Tooling bolts to this moving plate, which ties an air slide's piston rod to two guide rods, 500 a year. Taking the rear face and the piston rod's axis as datum, the 16 mm piston rod, with flats 13 mm across over its last 7 mm, enters 9 mm on the axis, and 25 mm guide collars enter 4.5 mm, 36.5 mm each side, each rod held by an M8 socket screw; tools need four M6 at 20 x 26 mm and two 6 mm dowels 32 mm apart upright, about the axis. A 6.025 mm pin goes through 10.5 mm aside and 25.4 mm up, with a 3 mm thick, 11.9 mm wide steel key at each face; on that side a fixture needs 11 mm of depth over the outer 30 mm, 168 N hang on the front, stops send 3 kN through the axis, and the machine's base is 30 mm below it.

Holes from two faces and a step make this a milled part. 6061-T6 keeps the moving mass low; it is tumbled and black anodised.

The plate is 101.6 x 63.5 x 31.75 mm and ends 25.4 mm below the axis, clear of the base. Over its outer 33 mm it steps down to 19.05 mm for the fixture. Guide screws seat 10.5 mm from the rear, so an 8 mm head ends at 18.5 mm, below even the thin side, and both sides take the same screw.

Sockets are 0.2 mm wider than the rods, so the rods find their own line before tightening. The middle socket is 9 mm deep and keyed to the rod's flats: the plate then holds the rod against its screw. Round-ended slots, 12.5 mm wide and 3 mm deep, take the keys flush, and the 6 mm hole between them grips the pin.

The part in OpenSCAD (millimetres):

```openscad
// Tool plate.

$fn = 96;
eps = 0.01;

M6 = [6, 1, 5];  // d, pitch, drill
TAP_RUN = 2.5;  // pitches of drilled hole under a blind thread
MOUTH = 0.35;  // chamfer at the mouth of a tapped hole
DRILL_POINT = 140;
EDGE = 0.3;  // broken edge
ROD_D = 16;
GUIDE_Y = 36.5;
CORNERS = [[-1, -1], [1, -1], [1, 1], [-1, 1]];
// 4 x 2-1/2 x 1-1/4 inch
PLATE_W = 101.6;
PLATE_H = 63.5;
PLATE_T = 31.75;
PLATE_BELOW = 25.4;  // from the axis down to its lower edge
PLATE_TOP = PLATE_H - PLATE_BELOW;
STEP_W = 33;
STEP_T = 19.05;
STEP_Y = PLATE_W / 2 - STEP_W;
// the rod ends sit in sockets, and find their line before they are tightened
SOCKET_DEPTH = 4.5;
SOCKET_PLAY = 0.2;
// keyed to the front rod's flats: the plate holds the rod while its screw is turned
ROD_SOCKET_DEPTH = 9;
ROD_SOCKET_R = 3.5;
ROD_MOUTH_DEPTH = 2;  // round, over the flats' run-outs
// M8 screws, ISO 4762
SCREW_CLEAR = 9;
SCREW_COUNTERBORE = 14.5;
GUIDE_SCREW_SEAT = 10.5;  // from the plate's rear face
ROD_SCREW_SEAT = 20;
// M6 holes for tooling, about the line of thrust
TOOL_PITCH_Y = 20;
TOOL_PITCH_Z = 26;
TOOL_THREAD_L = 12;
TOOL_HOLES = [for (c = CORNERS) [c[0] * TOOL_PITCH_Y / 2, c[1] * TOOL_PITCH_Z / 2]];  // y, z
// H7, for two ISO 8734 dowels that locate the tool
DOWEL_D = 6;
DOWEL_DEPTH = 8;
DOWEL_PITCH = 32;
DOWEL_DRILL = DOWEL_D - 0.2;
DOWEL_DRILL_DEPTH = DOWEL_DEPTH + 2;
DOWEL_HOLES = [for (j = [-1, 1]) [0, j * DOWEL_PITCH / 2]];  // y, z
PIN_Y = 10.5;
PIN_Z = 25.4;
PIN_HOLE = 6;
SLOT_W = 12.5;
SLOT_DEPTH = 3;
KEY_H = PLATE_TOP - PIN_Z;
ROD_FLATS = 13;
HEAD_D = 25;

function point_length(d) = d / 2 / tan(DRILL_POINT / 2);

function drill_depth(thread, length) = ceil(length + TAP_RUN * thread[1]);

// A flat-bottomed hole down from z = 0, with a lead-in.
module plain_hole(d, depth, lead = 0) {
    rotate_extrude()
        polygon([
            [0, -depth], [d / 2, -depth], [d / 2, -lead],
            [d / 2 + lead + eps, eps], [0, eps]
        ]);
}

// A hole down from z = 0 that ends in the drill's point.
module drilled_hole(d, depth) {
    rotate_extrude()
        polygon([
            [0, -depth - point_length(d)], [d / 2, -depth],
            [d / 2, eps], [0, eps]
        ]);
}

// A blind thread down from z = 0, over its drilled hole.
module tapped_hole(thread, length, lead = MOUTH) {
    plain_hole(thread[0], length, lead);
    drilled_hole(thread[2], drill_depth(thread, length));
}

// A socket, a clearance hole and a counterbore for a rod.
module rod_hole(d, depth, seat) {
    plain_hole(d + SOCKET_PLAY, depth, EDGE);
    plain_hole(SCREW_CLEAR, PLATE_T + eps);
    translate([0, 0, -PLATE_T - eps])
        cylinder(d = SCREW_COUNTERBORE, h = PLATE_T - seat + eps);
}

module key_slot() {
    linear_extrude(SLOT_DEPTH + eps)
        hull()
            for (z = [PIN_Z, PIN_Z + 2 * KEY_H])
                translate([PIN_Y, z]) circle(d = SLOT_W);
}

// x along the plate's y, y up, z out of the face
module rear() {
    rotate([90, 0, 90]) children();
}

module face() {
    translate([-PLATE_T, 0, 0]) rotate([-90, 0, 90]) children();
}

difference() {
    translate([0, 0, -PLATE_BELOW])
        linear_extrude(PLATE_H)
            difference() {
                translate([-PLATE_T, -PLATE_W / 2]) square([PLATE_T, PLATE_W]);
                translate([-STEP_T - PLATE_T, STEP_Y]) square([PLATE_T, STEP_W + eps]);
            }

    // a socket, a clearance hole and a counterbore for each rod
    rear() {
        for (y = [-GUIDE_Y, GUIDE_Y])
            translate([y, 0, 0]) rod_hole(HEAD_D, SOCKET_DEPTH, GUIDE_SCREW_SEAT);
        rod_hole(ROD_D, ROD_MOUTH_DEPTH, ROD_SCREW_SEAT);
        translate([0, 0, -ROD_SOCKET_DEPTH])
            linear_extrude(ROD_SOCKET_DEPTH + eps)
                offset(r = ROD_SOCKET_R)
                    square([
                        ROD_D + SOCKET_PLAY - 2 * ROD_SOCKET_R,
                        ROD_FLATS + SOCKET_PLAY - 2 * ROD_SOCKET_R
                    ], center = true);
    }

    // screws and dowels of the tooling
    face() {
        for (p = TOOL_HOLES)
            translate(p) tapped_hole(M6, TOOL_THREAD_L);
        for (p = DOWEL_HOLES)
            translate(p) {
                plain_hole(DOWEL_D, DOWEL_DEPTH, EDGE);
                drilled_hole(DOWEL_DRILL, DOWEL_DRILL_DEPTH);
            }
    }

    // key slots in both faces, and the pin's hole between them
    rear() {
        translate([0, 0, -SLOT_DEPTH]) key_slot();
        translate([0, 0, -PLATE_T - eps]) key_slot();
        translate([PIN_Y, PIN_Z, -SLOT_DEPTH]) plain_hole(PIN_HOLE, PLATE_T, EDGE);
    }
}
```
